Three spring contacts in the female end of a mains cord need a rigid, insulating box that keeps them free while soft plastic is moulded round it at up to 30 MPa. From the connector's face and the middle of its 23 x 15.8 mm nose (lower corners bevelled by 5), pins of 2 x 4 mm enter 7 to either side and 2 up, and at the centre 2 down; each needs a way of 2.4 x 5 mm to 17 deep, behind slots of 3 x 5.1 mm in a skin at least 1 mm thick. The contacts are 3.7 mm wide and 6.1 high with undersides 3.9 below the pins' axes, lips spread to 4.6 mm at 5.4 deep, bodies span 14.5 to 19, necks 3.3 high run back to crimps at 22.6, each may be pulled forward with 17 N, and a lid closes the top at 5.3 up, with lands 1 mm deep, pads that keep the contacts down, and tongues that fill the rear wall's gaps over and inside the necks; 200,000 a year.

The box must stay stiff under hot melt and insulate live metal, so it is injection moulded in flame-retardant PBT with 30% glass. All three pockets open upwards, so one core forms them and the contacts lie in from above.

Pockets 3.9 mm wide leave 0.1 mm beside each contact, and widen to 4.8 mm at the lips. The outer walls are 1.45 mm thick at the floor, 1.36 mm at the lid's lands and 4.5 mm free in height: as a clamped strip they see up to 4.5² / (2 x 1.36²) = 5.5 MPa per MPa of melt, or about 165 MPa at 30. Beside the lips they thin to 0.9 mm, but only for 1.5 mm next to the 2 mm front wall. Such PBT breaks in bending at about 190 MPa when cold, only 15% above those 165, and at less once the melt warms it: housings from the first finished cord ends, with the second shot at 30 MPa round these walls, must be cut open and show no cracked or bowed wall before the cord goes into production.

Funnels lead the pins from the slots into windows of 2.4 x 5 mm, and shallow grooves in the pockets' floors continue that way. The front end of each round-bottomed trough takes the forward pull. Below, the sides are cut away beside a central keel, so that melt can flow to the face.

CAD program (CadQuery, mm):

```python
"""C13 housing."""

from math import radians, tan
import cadquery as cq

DRAFT = 1  # the rear end face, from the parting at z = 0
FINE_DRAFT = 0.6  # rigid mouldings and the C13 nose
C13_POLES = {"line": (7, 2), "neutral": (-7, 2), "earth": (0, -2)}
SLOT_W, SLOT_H = 3, 5.1
WAY_W, WAY_H, WAY_DEPTH = 2.4, 5, 17  # free behind each slot for a 2 x 4 pin of an IEC 60320 C14 inlet
FUNNEL = (SLOT_W - WAY_W) / 2  # leads from each slot into the housing's window
STRIP, BEND_R = 0.6, 1.2
CHANNEL_W, CHANNEL_L = 3.7, 4.5
ROOT_R = 1  # blends each leaf into the channel
NECK_H = 3.3
CONTACT_X, CONTACT_DROP = 14.5, 3.9  # channel behind the face and below the pin's axis; the lips lie over 5 deep
HOUSING_X, HOUSING_W, HOUSING_BEVEL = 3, 20.8, 4.6
HOUSING_TOP, HOUSING_BOTTOM = 5.3, -6.8
HOUSING_WALL, FRONT_WALL, REAR_WALL = 1.2, 2, 2.4
POCKET_W, POCKET_FLOOR = 3.9, 1.7  # its floor above the contact's underside
LIP_ROOM_W, LIP_ROOM_L = 4.8, 1.5
POCKET_X, POCKET_END = HOUSING_X + FRONT_WALL, CONTACT_X + CHANNEL_L
HOUSING_END = POCKET_END + REAR_WALL
REBATE = 0.6  # on each side of a tongue, in the rear half of the wall: the melt presses it shut


def both_sides(side):
    """An outline from the corners of its +y side, bottom first."""
    return [*side, *[(-y, z) for y, z in reversed(side)]]


def end_draft(x):
    """The wedge that drafts an end face at x, which looks along +x."""
    lean = 15 * tan(radians(DRAFT))
    return (
        cq.Workplane("XZ")
        .polyline([(x, 0), (x - lean, 15), (x + 5, 15), (x + 5, -15), (x - lean, -15)])
        .close()
        .extrude(20, both=True)
    )


def flared_block(center, length, width, height):
    """A block that widens by the fine draft from its centre plane at center, up or down by height."""
    growth = 2 * abs(height) * tan(radians(FINE_DRAFT))
    return (
        cq.Workplane("XY", origin=center)
        .rect(length, width)
        .workplane(offset=height)
        .rect(length + growth, width + growth)
        .loft(ruled=True)
    )


def housing_walls():
    """The housing's outside, drafted from z = 0 and bevelled like the nose."""
    half, lean = HOUSING_W / 2, tan(radians(FINE_DRAFT))
    side = [(half + HOUSING_BOTTOM * lean, HOUSING_BOTTOM), (half, 0), (half - HOUSING_TOP * lean, HOUSING_TOP)]
    return (
        cq.Workplane("YZ", origin=(HOUSING_X, 0, 0))
        .polyline(both_sides(side))
        .close()
        .extrude(HOUSING_END - HOUSING_X)
        .edges("|X and <Z")
        .chamfer(HOUSING_BEVEL)
        .cut(end_draft(HOUSING_END))
    )


def housing_block():
    """The housing without its pockets. The hollows beside its keel lead the second shot to the face."""
    half, under = HOUSING_W / 2, C13_POLES["line"][1] - CONTACT_DROP - HOUSING_WALL
    keel = POCKET_W / 2 + HOUSING_WALL
    block = housing_walls()
    for side in (1, -1):
        center = (POCKET_END / 2, side * (keel + half / 2), under)
        block = block.cut(flared_block(center, POCKET_END, half, HOUSING_BOTTOM))
    return block


def posts(start, end, width, height):
    """A drafted block over each contact, from a height above its underside to the housing's top."""
    blocks = cq.Workplane("XY")
    for y, z in C13_POLES.values():
        floor = z - CONTACT_DROP + height
        blocks = blocks.union(flared_block(((start + end) / 2, y, floor), end - start, width, HOUSING_TOP - floor))
    return blocks


def troughs(start):
    """The round-bottomed bed of each contact, from start out through the rear wall."""
    beds = cq.Workplane("XY")
    for y, z in C13_POLES.values():
        beds = beds.union(
            cq.Workplane("YZ", origin=(start, y, z - CONTACT_DROP + NECK_H / 2))
            .rect(CHANNEL_W, NECK_H)
            .extrude(HOUSING_END + 1 - start)
            .edges("|X and <Z")
            .fillet(BEND_R + STRIP)
        )
    return beds


def notches(start):
    """The rebated gap in the rear wall over each neck."""
    return posts(start, HOUSING_END + 1, CHANNEL_W, NECK_H).union(
        posts(HOUSING_END - REAR_WALL / 2, HOUSING_END + 1, CHANNEL_W + 2 * REBATE, NECK_H)
    )


def pockets():
    """The room for the contacts, wider at their lips. The troughs' front ends take the pull of a pin."""
    return (
        posts(POCKET_X, POCKET_END, POCKET_W, POCKET_FLOOR)
        .union(posts(POCKET_X, POCKET_X + LIP_ROOM_L, LIP_ROOM_W, POCKET_FLOOR))
        .union(troughs(CONTACT_X - ROOT_R / 2))
        .union(notches(POCKET_END - 1))
    )


def pin_ways(start, end):
    """The room for the inlet's pins: windows in the front wall, then shallow grooves in the pockets' floors."""
    return (
        cq.Workplane("YZ", origin=(start, 0, 0))
        .pushPoints(list(C13_POLES.values()))
        .rect(WAY_W, WAY_H)
        .extrude(end - start)
    )


def pin_slots(depth):
    """The funnels, and the pins' ways as far as depth."""
    slots = pin_ways(HOUSING_X, depth)
    for y, z in C13_POLES.values():
        slots = slots.union(
            cq.Workplane("YZ", origin=(HOUSING_X, y, z))
            .rect(SLOT_W, SLOT_H)
            .workplane(offset=FUNNEL)
            .rect(SLOT_W - 2 * FUNNEL, SLOT_H - 2 * FUNNEL)
            .loft(ruled=True)
        )
    return slots


def make_c13_housing():
    return housing_block().cut(pockets()).cut(pin_slots(WAY_DEPTH))


result = make_c13_housing()
```
